The front axle of an indoor cart is a steel box beam, 25 mm thick from front to back, that rocks 1.3 degrees about a 20 mm pin through its middle. This piece sits in a 30 mm hole through both 3 mm walls and holds two flanged bronze bushes, one from each end. They are 24 mm outside and 14 long, with flanges 28 across and 2 thick. The hanger that carries the pin has 43 mm between its legs. The axle carries up to 1,860 N on casters, and their floor contact lies 25 mm ahead of or behind the pin's middle. 200 a year.

The casters don't just push up. They also try to twist the beam about its length, with 1,860 × 25 = 46 N m, so the bushes should stand as far apart as the hanger allows. A sleeve 38 long plus two 2 mm flanges makes 42, and leaves 1 mm of play in the 43.

The bush middles are then 24 apart. The worst one carries about 930 + 1,940 N, or 10 MPa on 20 by 14 mm, which suits slow rocking on oiled bronze.

I turn it from S235, because it gets welded into both walls. At 29.8 outside it slips into the 30 mm hole and stands 6.5 mm out on each side, room for a weld all round. The wall is 2.9 mm. Welding would pull a finished bore out of round, so the 24 mm bore is reamed afterwards, in one pass for both bushes. Its 0.5 mm lead-ins help them start straight.

The part in FreeCAD (millimetres):

```python
"""Axle sleeve. Welded through both walls of the beam, it holds two bushes. Origin: its middle."""

import FreeCAD as App
import Part
from FreeCAD import Vector

BUSH_D = 24
SLEEVE_D, SLEEVE_L = 30, 38


def half_section(outside, inside):
    """Half the section of a round piece; outside and inside list (diameter, z) from bottom to top."""
    points = [Vector(d / 2, 0, z) for d, z in [*outside, *inside[::-1]]]
    return Part.Face(Part.makePolygon(points + points[:1]))


def barrel(d, z0, z1, c):
    """An outside diameter with a chamfer at each end."""
    return [(d - 2 * c, z0), (d, z0 + c), (d, z1 - c), (d - 2 * c, z1)]


def bore(d, z0, z1, c):
    """A through hole with a lead-in at each end."""
    return [(d + 2 * c, z0), (d, z0 + c), (d, z1 - c), (d + 2 * c, z1)]


SLEEVE = barrel(SLEEVE_D - 0.2, -SLEEVE_L / 2, SLEEVE_L / 2, 0.5), bore(BUSH_D, -SLEEVE_L / 2, SLEEVE_L / 2, 0.5)

result = half_section(*SLEEVE).revolve(Vector(0, 0, 0), Vector(0, 0, 1), 360)
Part.show(result)
```
